A percussion robot's arm is carried by a rocking shoulder 30 mm thick, made in two halves that meet at its mid-plane; this is one half, needed twenty times a year, and two fluted dowels, 6 x 20, align it with the other. From the pivot, the arm's two 7 mm bolt holes lie 54 and 82 mm forward, and a 4 mm pin for the drive link lies 43 mm back, 7° under the axis. The link, 3 mm thick with 9 mm eyes, runs in the mid-plane and swings from 6° toward the pivot to 55° away from it, measured from the shoulder's upward normal. A bush with a 16 mm shank is pressed in at the pivot, the tail must stay within 50.9 mm of it to clear the home switch's screw heads (the carrier's ends are at 51.5 mm), and the load is 1.4 N m, or about 50 N at the pin.

Splitting the shoulder at its mid-plane opens the link's slot to the cutter. Each half needs only a recess 1.8 mm deep, and the two make 3.6 mm for a 3 mm link. The recess runs out through the top, back and underside of the tail, which covers the link's whole swing.

Half of 30 mm is a 15 mm plywood sheet, routed from the seam face. The pin hole is 3.95 mm for a light press on the 4 mm pin. With half the 50 N on 13.2 mm of wood, it sees about 0.5 MPa.

The tail is an arc of 50 mm radius, 0.9 mm inside its limit. The nose runs to 92.5 mm and leaves 7 mm of wood beyond the outer arm hole. Dowel holes 10.5 mm deep, 34 mm ahead of the pivot and 22 behind it, lie clear of the bush, the arm holes and the slot.

CAD program (CadQuery, mm):

```python
"""Shoulder layer A."""

from math import cos, radians, sin
import cadquery as cq

THICK_PLY = 15
FIT = 0.1  # a dowel's hole is so much wider than the dowel
LEAD_IN = 0.5
NOSE = [(54.5, 28), (66, 27.2), (77, 24), (86.5, 15.3), (92.5, 0)]
NECK = [NOSE[0], (46.7, 20.3), (35, 16.3), (23, 17.3)]
TAIL_R, TAIL_UP, TAIL_DOWN = 50, 33, 17  # the tail's arc, in degrees from its axis
TAIL_TOP = [(8, 21), (-12, 25.5), (-30, 27.5)]
TAIL_UNDER = [(6, -19.5), (-12, -18.5), (-30, -16.5)]
ARM_HOLE_D, ARM_HOLES = 7, (54, 82)
LEVER, LEVER_DROP = 43, 7  # pivot to link pin, and its angle under the axis, which keeps the link off dead centre
LEVER_END = (-LEVER * cos(radians(LEVER_DROP)), -LEVER * sin(radians(LEVER_DROP)))
PIN_SEAT = 3.95
DOWEL_D, DOWEL_L, DOWEL_U = 6, 20, (34, -22)
DOWEL_HOLE_DEPTH = DOWEL_L / 2 + 0.5
SLOT_HALF = 1.8  # half the width of a link's slot
TAIL_SLOT = [(-38.5, -22), (-32, 36), (-62, 36), (-62, -22)]  # its depth in the tail
BUSH_SEAT = 16


def flipped(points):
    """The points mirrored about the sketch's x axis."""
    return [(a, -b) for a, b in points]


def rims(part, at, diameters):
    """The circular edges of these diameters that lie in the plane at that place along the x axis."""
    return [
        e
        for e in part.edges("%CIRCLE").vals()
        if any(abs(2 * e.radius() - d) < 1e-3 for d in diameters) and abs(e.Center().x - at) < 1e-3
    ]


side = 1

tail = [(-TAIL_R * cos(radians(a)), TAIL_R * sin(radians(a))) for a in (TAIL_UP, 0, -TAIL_DOWN)]
outline = (
    cq.Sketch()
    .spline(NOSE + flipped(NOSE[-2::-1]))
    .spline(NECK + TAIL_TOP + [tail[0]])
    .arc(*tail)
    .spline(flipped(NECK) + TAIL_UNDER + [tail[-1]])
    .assemble()
)
layer = (
    cq.Workplane("YZ")
    .placeSketch(outline)
    .extrude(side * THICK_PLY)
    .edges("|X")
    .filter(lambda e: e.Center().y < 0)
    .fillet(4)
    .pushPoints([(0, 0)])
    .circle(BUSH_SEAT / 2)
    .cutBlind(side * THICK_PLY)
    .pushPoints([(u, 0) for u in ARM_HOLES])
    .circle(ARM_HOLE_D / 2)
    .cutBlind(side * THICK_PLY)
    .pushPoints([LEVER_END])
    .circle(PIN_SEAT / 2)
    .cutBlind(side * THICK_PLY)
    # Slot in which the link swings
    .polyline(TAIL_SLOT)
    .close()
    .cutBlind(side * SLOT_HALF)
    # Blind holes for the dowels
    .pushPoints([(u, 0) for u in DOWEL_U])
    .circle((DOWEL_D + FIT) / 2)
    .cutBlind(side * DOWEL_HOLE_DEPTH)
)
layer = layer.newObject(
    rims(layer, 0, [DOWEL_D + FIT]) + rims(layer, side * SLOT_HALF, [PIN_SEAT])
).chamfer(LEAD_IN)

result = layer
```
